This part sets the shutter speed: it sits between a cam that turns with the first curtain and the latch of the second. Datum: the dial's axis, x toward the cam, y to the cam's side.

- Dial: an eccentric of 9.9 mm, 2 mm off the axis. It stands 30 degrees from the -x direction at the first click and 180 degrees at the sixth.
- Guide: a 2.9 mm shoulder screw at x = 11, shoulder 1.1 mm high.
- Cam: axis at (35.2, 6.2), its reach toward -y growing from 3.4 to 5.55 mm as the curtain runs.
- Latch: a round tip of 1 mm radius, at (35.1, -1.4) while it holds the second curtain, to be pushed toward -y with up to 1 N. It trips at (35.45, -1.8).
- Keep clear of a 4.2 mm spring at (18.8, -3.6).

At the first click the latch must never trip; at each further click it trips earlier. An error of 0.05 mm costs about 0.25 ms. 17,000 a year.

Timing by position suggests a wedge: the thicker the part between cam and latch, the sooner the cam's rise reaches the latch.

The eccentric works in a cross slot 10.0 mm wide and 15.4 mm long. It pushes the link 3.7 mm from first to last click and leaves it free to swing. A slot of 3.1 x 7.3 mm on the shoulder screw guides it and is its pivot.

The edge toward the cam is straight. The other edge slopes, so the wedge grows from 1.15 to 3.54 mm, by 0.53 mm for each millimetre of slide. At the thin end, the cam's full radius of 5.55 mm pushes the latch only about 0.2 mm of the 0.4 mm that trips it. Between guide and wedge the link is waisted to 1.6 mm to pass the spring.

All this is one flat outline, stamped from 1 mm steel DC01, which runs free under the 1.1 mm shoulder. Forces are small, but wear would shift the times, so it is case-hardened, then blackened.

CAD program (CadQuery, mm):

```python
"""Speed link. The thicker its wedge between trip cam and second latch, the narrower the slit; at B, the first click, it is too thin to trip.

The origin is the dial's axis with the eccentric straight toward -x; at the first click the link stands 0.27 mm further toward +x."""

import cadquery as cq

THROW = 2
LINK_PIVOT = 11

ECCENTRIC = 9.9

link = (
    cq.Workplane("XY")
    .polyline([(2, -3), (11.5, -2.9), (14.5, -1.2), (20, -0.8), (26, -2.7), (30.6, -2.7), (35.1, -0.31), (36.8, -0.31), (36.8, 0.84), (19, 0.84),
               (12, 3), (2, 3)])
    .close()
    .extrude(1)
    .moveTo(-THROW, 0)
    .slot2D(18.6, 13.2, 90)
    .extrude(1)
    .moveTo(-THROW, 0)
    .slot2D(15.4, ECCENTRIC + 0.1, 90)
    .cutBlind(1)
    .moveTo(LINK_PIVOT - THROW, 0)
    .slot2D(2 * THROW + 3.3, 3.1)
    .cutBlind(1)
)

result = link
```
